A robot's hollow cast base is closed from below by a thin steel floor plate. This part keeps workshop dust out of the joint between them.

Measured from the base's axis:
- The casting has a round recess, 168 mm across and 6 mm deep, around an opening of 146 mm.
- Four M4 threads lie in the recess on a 157 mm circle, at 45° to the main axes.
- The floor plate is 167 mm across and 2 mm thick. Its button-head screws, 2.2 mm high, must not stand out of the recess.
- Only these four screws press the joint together.
- Dry dust, some oil, no pressure difference.
- 600 a year.

The joint needs a flat ring that gives under four light screws and doesn't mind oil. I take 1 mm NBR sheet and cut it by laser, which needs no tool at 600 a year.

The outside is 167 mm, the same as the floor plate, so it drops into the 168 mm recess. The hole is 147 mm, 1 mm larger than the opening, so no edge hangs into the base. That leaves a band 10 mm wide.

The four 4.5 mm screw holes sit in the middle of the band, with 2.75 mm of rubber on each side, so the seal runs unbroken past every screw.

Squeezed to about 0.8 mm, gasket, plate and screw head stack up to 5 mm and stay inside the 6 mm recess.

CAD program (CadQuery, mm):

```python
"""Floor gasket."""

import cadquery as cq

SEAL_FREE = 1
CLEAR = {3: 3.4, 4: 4.5, 5: 5.5, 6: 6.6, 10: 11, 12: 13.5}
BASE_OPENING = 146
FLOOR_D = 168
FLOOR_PCD = 157

d = FLOOR_D
pcd = FLOOR_PCD
opening = BASE_OPENING

gasket = (
    cq.Workplane("XY")
    .circle(d / 2 - 0.5)
    .circle(opening / 2 + 0.5)
    .extrude(SEAL_FREE)
    .cut(
        cq.Workplane("XY")
        .polarArray(pcd / 2, 45, 360, 4)
        .circle(CLEAR[4] / 2)
        .extrude(SEAL_FREE)
    )
)

result = gasket
```
